Under a robot's wrist camera, this shell protects the lens and holds the ring light that shines on the workpiece. Everything is measured from the lens axis and from the seam with the upper shell, whose outline there is 56 x 63 mm with 17 mm corners. The lens is 21 mm across and reaches 38 mm below the seam. The ring light is 9 mm high and 34 mm across; its front glass, 29.8 mm across and 2 mm high, must face the workpiece, and 5 mm should stay free between light and lens. A shelf above the seam has two 3.4 mm holes, 4 mm off the axis and 23.5 mm to either side, with upper-shell posts behind them. Coolant drips and knocks from workpieces are normal. One goes on each of 60 robots a year.

The depth follows from what is inside: 38 mm of lens, 5 mm of air and 9 mm of light make 52 mm. The outline starts at 56 x 63 mm to meet the upper shell, then tapers by 1°.

Walls and floor are 2 mm. A 30 mm window in the floor takes the light's front glass flush, while its wider body rests on the inside. The light is glued in all round, which holds it when the wrist turns over and keeps coolant out of the 0.1 mm gap round the glass.

Two hollow posts, 8.4 mm across, run from floor to seam under the shelf's holes. Their 6 mm bores let the screw heads go up to 4 mm below the seam, so short screws reach the upper shell and nothing sticks out towards the workpiece. The posts clear the light's body by 2.6 mm.

A 2 mm thick rib joins each post to its side wall, from floor to seam, across a gap of 0.9 mm at the floor and 1.8 mm at the seam. The rims of the two shells only butt, so without ribs a sideways knock would bend both posts. Each would give 12 x 1700 MPa x 181 mm⁴ / (50 mm)³ = 30 N/mm, so 100 N would shift the rim by 1.7 mm. With its rib, a post bends together with the flat 22 mm of its wall, as one section of about 900 mm⁴. That makes 12 x 1700 MPa x 900 mm⁴ / (50 mm)³ = 147 N/mm for each, and a shift of about 0.34 mm, without counting the other walls.

Coolant would creep in between the butting rims, so a thin bead of silicone sealant closes them at assembly. At the back it runs along the underside of the shelf's neck, which passes through the upper shell there. The upper shell's designer is asked to have the 1.5 mm gaps beside the neck and the 0.3 mm gap above it filled with the same sealant. The bead is cut and renewed whenever the hood comes off.

Deep, thin posts like these are simple to print in PA12 powder, and 60 a year don't justify a mould.

CAD program (CadQuery, mm):

```python
"""Camera hood. The lens axis stands at x = 73 and the seam at z = -60; the workpiece lies toward -z."""

import math
import cadquery as cq

CAMERA_X = 73
CAMERA = (56, 63)
CAMERA_R = 17
CAMERA_SEAM = -60
CAMERA_H = (52, 52)
CLEARANCE = {2.5: 2.9, 3: 3.4, 4: 4.5, 5: 5.5, 6: 6.6, 8: 9, 10: 11}  # ISO 273, medium
SIDES = (1, -1)

SHELL_SCREWS = [(CAMERA_X + 4, side * 23.5) for side in SIDES]


def camera_section(inset):
    """The camera's rounded section, drawn in by inset all round."""
    return (
        cq.Sketch()
        .rect(CAMERA[0] - 2 * inset, CAMERA[1] - 2 * inset)
        .vertices()
        .fillet(CAMERA_R - inset)
    )


def camera_bar(height, wall=0.0):
    """The camera's rounded section from the seam down, its far end rounded off."""
    depth = height - wall
    far_end = camera_section(wall + depth * math.tan(math.radians(1)))
    return (
        cq.Workplane("XY", origin=(CAMERA_X, 0, CAMERA_SEAM))
        .placeSketch(camera_section(wall), far_end.moved(cq.Location((0, 0, -depth))))
        .loft(ruled=True)
        .faces("<Z")
        .edges()
        .fillet(3 - wall)
    )


def make_camera_hood():
    h = CAMERA_H[1]
    seam = cq.Workplane("XY", origin=(0, 0, CAMERA_SEAM))
    posts = seam.pushPoints(SHELL_SCREWS).circle(4.2).extrude(1 - h)
    # a rib from each post into its side wall
    ribs = (
        seam.pushPoints([(x, y + side * 3.25) for (x, y), side in zip(SHELL_SCREWS, SIDES)])
        .rect(2, 6.5)
        .extrude(1.5 - h)
    )
    return (
        camera_bar(h)
        .cut(camera_bar(h, 2))
        .union(posts)
        .union(ribs)
        .faces("<Z")
        .workplane(origin=(0, 0, 0))
        .pushPoints(SHELL_SCREWS)
        .cboreHole(CLEARANCE[3], 6, h - 4)
        .pushPoints([(CAMERA_X, 0)])
        .hole(30, 2)
    )


result = make_camera_hood()
```
